A rotary switch on a service robot must sit back behind a 1.5 mm steel panel, because a lid closes right in front of it. Design what holds it there. The panel's window is 56 mm wide and 36 mm high, and the switch is centred on it. The switch has a 22 mm threaded neck, with a nut 30 mm across its corners that goes on from the front. Its body, 40 mm across, comes up from behind and bears on the back of what holds it. Its handle ends 28 mm in front of that back face, and may not stand proud of the panel. A hand turns it a few times a day; 200 brackets are needed a year.

The handle decides the depth. A U-shaped bracket, open toward the panel, sets the switch back by its own legs. I make it from 2 mm DC01 sheet, laser-cut and bent twice, so that it can be welded to the back of the steel panel.

It is 27 mm deep outside. The back of its web, on which the switch's body bears, is then 27 mm behind the panel's back and 28.5 mm behind its front, so a handle that ends 28 mm in front of it stays 0.5 mm inside.

The bracket is 64 mm wide and 42 mm high. Inside the legs are 60 mm, so they stand 2 mm clear of the window on each side and can't be seen edge-on. The top and bottom stay open, which saves two more bends.

One 22.3 mm hole in the middle of the web takes the switch's neck. The nut goes on through the window.

The part in build123d (millimetres):

```python
"""Switch bracket. Welded behind the service panel's window, so that a switch's handle has room under the flap"""

import math
from collections import namedtuple
from build123d import *

Way = namedtuple("Way", "start heading steps")  # a sheet's outer face: (length, 0) runs straight, (radius, angle) turns left
TAB_T = 2
SWITCH_BRACKET = (64, 42, 27)
BUTTON_HOLE = 22.3
DOWN = (Align.CENTER, Align.CENTER, Align.MAX)
Y = Vector(0, 1, 0)
Z = Vector(0, 0, 1)


def frame(at, z=Z, x=None):
    return Plane(at, x_dir=x, z_dir=z).location


def polar(r, angle, z=0):
    return Vector(r * math.cos(math.radians(angle)), r * math.sin(math.radians(angle)), z)


def drilled(d, depth):
    Cylinder(d / 2, depth, align=DOWN, mode=Mode.SUBTRACT)


def way_edges(way, inset=0):
    """The lines and arcs of a way, moved to its left by inset."""
    at, ahead, edges = Vector(*way.start), polar(1, way.heading), []
    for size, angle in way.steps:
        left = ahead.rotate(Axis.Z, 90)
        if angle:
            centre = at + left * size
            edges.append(Edge.make_three_point_arc(*(centre - left.rotate(Axis.Z, a) * (size - inset) for a in (0, angle / 2, angle))))
            at, ahead = centre - left.rotate(Axis.Z, angle) * size, ahead.rotate(Axis.Z, angle)
        else:
            edges.append(Edge.make_line(at + left * inset, at + ahead * size + left * inset))
            at += ahead * size
    return edges


def strip(way, outer, inner, z=0):
    a, b = way_edges(way, outer), way_edges(way, inner)
    return Pos(0, 0, z) * Face(Wire([*a, Edge.make_line(a[-1] @ 1, b[-1] @ 1), *b, Edge.make_line(b[0] @ 0, a[0] @ 0)]))


BRACKET_SIDE, BRACKET_BEND = (SWITCH_BRACKET[2] - 2 * TAB_T, 0), (2 * TAB_T, 90)
BRACKET_WAY = Way((-SWITCH_BRACKET[0] / 2, 0), 270, [BRACKET_SIDE, BRACKET_BEND, (SWITCH_BRACKET[0] - 4 * TAB_T, 0), BRACKET_BEND, BRACKET_SIDE])

with BuildPart() as part:
    extrude(strip(BRACKET_WAY, 0, TAB_T), SWITCH_BRACKET[1] / 2, both=True)
    with Locations(frame((0, TAB_T - SWITCH_BRACKET[2], 0), Y)):
        drilled(BUTTON_HOLE, TAB_T)

result = part.part
```
